Forty of these are needed a year: the outer wall of an upright muffler for a 27 kW petrol engine. The muffler hangs on the engine, so it shakes with it at 30 to 60 Hz. It runs hot, outdoors, in rain and grass.

Heights count from the muffler's lower end, angles about its axis.

- Three round plates of 136.8 mm are welded inside: one at each end of the 363 mm height, and a baffle at 125 mm.
- The inlet pipe, 35 mm outside, enters square to the axis at 18°, height 167 mm.
- A 4 mm bracket is welded round the engine side, from −10° to 100°, at height 124 to 128 mm, and another under the lower end.
- Four posts of 12 mm are welded on at 124° and 168°, heights 19 and 353 mm.
- A 5 mm stay is welded on at −20°, from 93 to 269 mm.

Stainless 304 stands the heat and the rain without a coating, and welds to the plates and brackets. The shell is a 1.5 mm sheet, laser-cut flat, rolled to 140 mm outside and closed with one straight seam. Its bore of 137 mm leaves 0.1 mm all round the plates for welding.

The inlet hole is cut in the flat blank. Rolling would leave a round hole too narrow across the curve, so it is cut as an oval, 36.0 mm round the shell and 35.2 mm along it. Rolling shortens the sheet's inner face, which leaves 35.6 mm round the bore, or 35.2 mm straight across. The pipe then enters with 0.1 mm to spare.

The seam lies at 240°. That is 72° from the nearest post, 100° from the stay, 110° from the bracket at 124 mm and 138° from the inlet, so it runs into none of those welds. At 80° it would still clear the inlet by 62° and the nearest post by 44°, but it would run under that bracket, whose weld carries the shaking muffler.

The part in build123d (millimetres):

```python
"""Muffler shell. z = 0 is the floor under the machine, so the muffler's lower end lies at z = 555; angles run from x toward y."""

from math import asin, cos, degrees, radians, sin, tan
from build123d import *

MUFFLER_D = 140
MUFFLER_Z = (555, 918)
MUFFLER_T = 1.5
PIPE_D = 35
PIPE_Z = 722
PIPE_ANGLE = 18
MUFFLER_SEAM = 240  # away from the bracket, whose weld carries the muffler


def polar(r, angle):
    return r * cos(radians(angle)), r * sin(radians(angle))


def face_through(points, radii):
    face = Face(Wire.make_polygon(points))
    for point, radius in zip(points, radii):
        if radius:
            face = face.fillet_2d(radius, [face.vertices().sort_by_distance(point)[0]])
    return face


def outline(corners, plane=Plane.XY):
    """A sketch through corners (u, v) or (u, v, radius)."""
    face = face_through([plane.from_local_coords((c[0], c[1], 0)) for c in corners], [c[2] if len(c) > 2 else 0 for c in corners])
    return face if face.normal_at().dot(plane.z_dir) > 0 else -face


def rolled_shell(d, t, low, high, seam=0):
    """A rolled cylinder whose welded seam lies at an angle."""
    plane = Plane(origin=(0, 0, 0), x_dir=(*polar(1, seam), 0), z_dir=(*polar(1, seam - 90), 0))
    revolve(outline([(d / 2 - t, low), (d / 2, low), (d / 2, high), (d / 2 - t, high)], plane), Axis.Z, 360 - degrees(0.4 / d))


def rolled_cutout(flat, radius, angle):
    """A cut-out, square to the sheet, as it lies at an angle in a rolled shell; its width is measured along the arc of the radius."""
    ends = [Wire([Edge.make_spline([(r, r * tan(p.X / radius), p.Y) for p in edge.positions([k / 12 for k in range(13)])], parameters=list(range(13))) for edge in flat.order_edges()]) for r in (0.65 * radius, 1.15 * radius)]
    return Rot(0, 0, angle) * Solid.make_loft(ends, ruled=True)


r, inner = PIPE_D / 2 + 0.1, MUFFLER_D / 2 - MUFFLER_T
hole = Wire([Edge.make_ellipse(inner * asin(r / inner), r, Plane((0, PIPE_Z, 0)), 90 * k, 90 * k + 90) for k in range(4)])
with BuildPart() as part:
    rolled_shell(MUFFLER_D, MUFFLER_T, *MUFFLER_Z, seam=MUFFLER_SEAM)
    add(rolled_cutout(hole, inner, PIPE_ANGLE), mode=Mode.SUBTRACT)

result = part.part
```
